The front of an upright slide is open and needs a cover against splashes. Measure from the slide's centre line and its rear plane.

The slide's two end plates are 112 wide, 8 thick and 281 apart. Its side walls have their inner sides at ±51; rail, screw and their blocks lie within ±39. The end plates' front edges lie 50 ahead of the rear plane, each with M4 threads at ±15, at mid-thickness. Between them a carriage runs up and down, its face at 47. Two wings on the carriage come forward past the cover, their inner sides at ±41, and carry a plate whose rear lies at 60. That plate sweeps over the lower end of the cover, screw heads included.

The machine's crossbeam needs a splash cover of the same build, 508 long, and one section for both would be welcome. There the wings' inner sides are at ±40, and the upright slide passes 9 ahead of the cover's seat. Each is needed 200 times a year. Nothing leans on them, and they are wiped daily.

Only 10 mm lie between the end plates' front and the passing plate, and screw heads have to fit in there too. I use a flat 6063-T6 extrusion, 4 thick. With M4 button heads of 2.2 it reaches 56.2 and leaves 3.8.

It is 78 wide, 2 clear of each wing here and 1 on the crossbeam, where 5 are left in front of it. The edges bevel down to 1.6 over the outer 8 mm, and five grooves 0.35 deep run down the middle. The back is flat and lies 3 ahead of the carriage.

At 297 long it covers both end plates over their full thickness, though not their full width. On each side a slot 12 wide stays open between cover and side wall, where the wings run. So rail and screw are shielded from straight ahead, but a splash at a slant can still get in. Four 4.5 holes at ±15 across and 289 apart meet their threads.

Sawn to 297 and 508, one die supplies 0.805 m a machine, or 161 m a year. A bent sheet would need its own flanges to stay as flat. The piece is anodised for wiping.

The part in CadQuery (millimetres):

```python
"""Z cover, for the upright slide (Z); the crossbeam is X. Origin: the middle of its back, 50 ahead of the slide's rear plane; y points forward, z up."""

import cadquery as cq

FLUTE_W, FLUTE_DEEP = 3, 0.35  # the fine grooves of the extrusions
LID_W, LID_T, LID_GROOVES, LID_GROOVE_PITCH, LID_SCREW_X = 78, 4, 5, 5, 15  # the covers of X and Z
Z_BOTTOM = 487
Z_TOP = 768
Z_PLATE_T = 8
CLEAR = {3: 3.4, 4: 4.5, 5: 5.5, 6: 6.6, 8: 9}


def lid_section():
    """The cover of X and Z: bevelled edges and five fine grooves."""
    top = []
    for k in range(LID_GROOVES):
        x = ((LID_GROOVES - 1) / 2 - k) * LID_GROOVE_PITCH
        top += [(x + FLUTE_W / 2, LID_T), (x, LID_T - FLUTE_DEEP), (x - FLUTE_W / 2, LID_T)]
    side = LID_W / 2
    return [(-side, 0), (side, 0), (side, 1.6), (side - 8, LID_T), *top, (8 - side, LID_T), (-side, 1.6)]


length = Z_TOP - Z_BOTTOM + 2 * Z_PLATE_T
screws_apart = Z_TOP - Z_BOTTOM + Z_PLATE_T

cover = (
    cq.Workplane("XY")
    .polyline(lid_section())
    .close()
    .extrude(length / 2, both=True)
    .faces("<Y")
    .workplane(origin=(0, 0, 0))
    .rarray(2 * LID_SCREW_X, screws_apart, 2, 2)
    .hole(CLEAR[4])
)

result = cover
```
